- Closes one end of a small outdoor control box, and holds the lid's screws.
- The box body is a folded channel of 2 mm steel: 100 wide and 90 high outside, with 2 mm inner bend radii. Datum: middle of its underside.
- The lid's lip hangs 20 mm down outside this end and is fixed by two M4 screws, 28 mm either side of the middle and 80 mm up.
- The screws enter from outside and are undone for service; no loose nuts inside.
- A foam gasket, 7 mm wide, lies on the upper rim.
- Weather: rain and wash-down. Little load beyond the screws.
- 60 a year.

The channel fixes the outline: 96 mm between its walls, and from its floor at 2 mm up to the rim at 90. The lower corners have a 2 mm radius to sit in the bends.

The thickness is my choice, and the screws decide it. In the body's own 2 mm sheet an M4 thread would have under three turns. With 4 mm it has nearly six, so the lid can be opened often without inserts or nuts. The thicker edge also gives the gasket a broader seat. The gasket doesn't cover the screws, though: their holes open into the box 10 mm below the rim, and wash-down can creep in along the threads. The screws therefore go in with a soft thread sealant, renewed each time the lid has been off.

The piece is laser-cut from S235, as DC01 is seldom rolled thicker than 3 mm, and tapped, tumbled to take off the burr, then welded into the channel and painted with it. It is symmetrical, so one piece fits both ends.

The part in CadQuery (millimetres):

```python
"""Control box end."""

import cadquery as cq

SIDES = (-1, 1)  # of the middle, along y
BOX = (240, 100, 90)
BOX_T = 2
BOX_END_T = 4
LID_SCREWS = 56


def box_wall(width, height, thickness):
    """The flat wall that closes a folded channel."""
    return (
        cq.Workplane("YZ")
        .center(0, (BOX_T + height) / 2)
        .rect(width - 2 * BOX_T, height - BOX_T)
        .extrude(thickness / 2, both=True)
        .edges("|X and <Z")
        .fillet(BOX_T)
    )


LID_SCREW_Z = BOX[2] - 10

lid_holes = (
    cq.Workplane("YZ")
    .pushPoints([(s * LID_SCREWS / 2, LID_SCREW_Z) for s in SIDES])
    .circle(4 / 2)
    .extrude(BOX_END_T, both=True)
)

result = box_wall(*BOX[1:], BOX_END_T).cut(lid_holes)
```
